- Needed: the ground contact under the heel of an over-shoe leg brace, 5,000 a year plus spares. It grips the floor, takes the wear and is renewed by a cobbler.
- It sits in a pocket under a plastic band. The pocket is 72.3 mm long crosswise, 16.3 mm wide and 1 mm deep, with 3.15 mm corner radii.
- Two studs stand in the pocket, 29 mm either side of its centre. They are 3.8 mm in diameter and 2 mm high from the pocket's floor.
- At least 1.5 mm must wear away before the studs touch the ground. The tread may reach at most 4.5 mm from the pocket's floor.
- Load: heel strike of a 100 kg wearer, about 1,200 N, with some 200 N of braking along the floor.
- Wet streets, grit, -10 to 40 °C.

A flat strip is enough, so it is die-cut from NBR sheet and needs no mould. Spares are cut the same way.

The strip is 4 mm thick. The studs take up 2 mm of that, which leaves 2 mm to wear before they touch the ground.

It is 72 × 16 mm with 3 mm corners, so it drops into the pocket with 0.15 mm all round. Less the holes and corners it has about 1,120 mm², and 1,200 N presses on it with 1.1 MPa.

Two 4 mm holes fit over the studs. With the pocket's rim they take the braking force, so the glue only has to keep the strip from falling out. The pocket also covers the edge of the glue, where peeling would begin.

The part in CadQuery (millimetres):

```python
"""Rear tread."""

import cadquery as cq

REAR_TREAD = (-14, 16, 4)
TREAD_L = 72
TREAD_R = 3
TREAD_KEYS = [(-29, 0), (29, 0)]
KEY_HOLE = 4


def tread(width, thickness):
    """Grips the floor and takes the wear, and is renewed like a heel tip. The pocket and its studs take the shear, and cover the glue's edge"""
    return (
        cq.Workplane("XY")
        .rect(TREAD_L, width)
        .extrude(thickness)
        .edges("|Z")
        .fillet(TREAD_R)
        .cut(cq.Workplane("XY").pushPoints(TREAD_KEYS).circle(KEY_HOLE / 2).extrude(thickness))
    )


result = tread(*REAR_TREAD[1:])
```
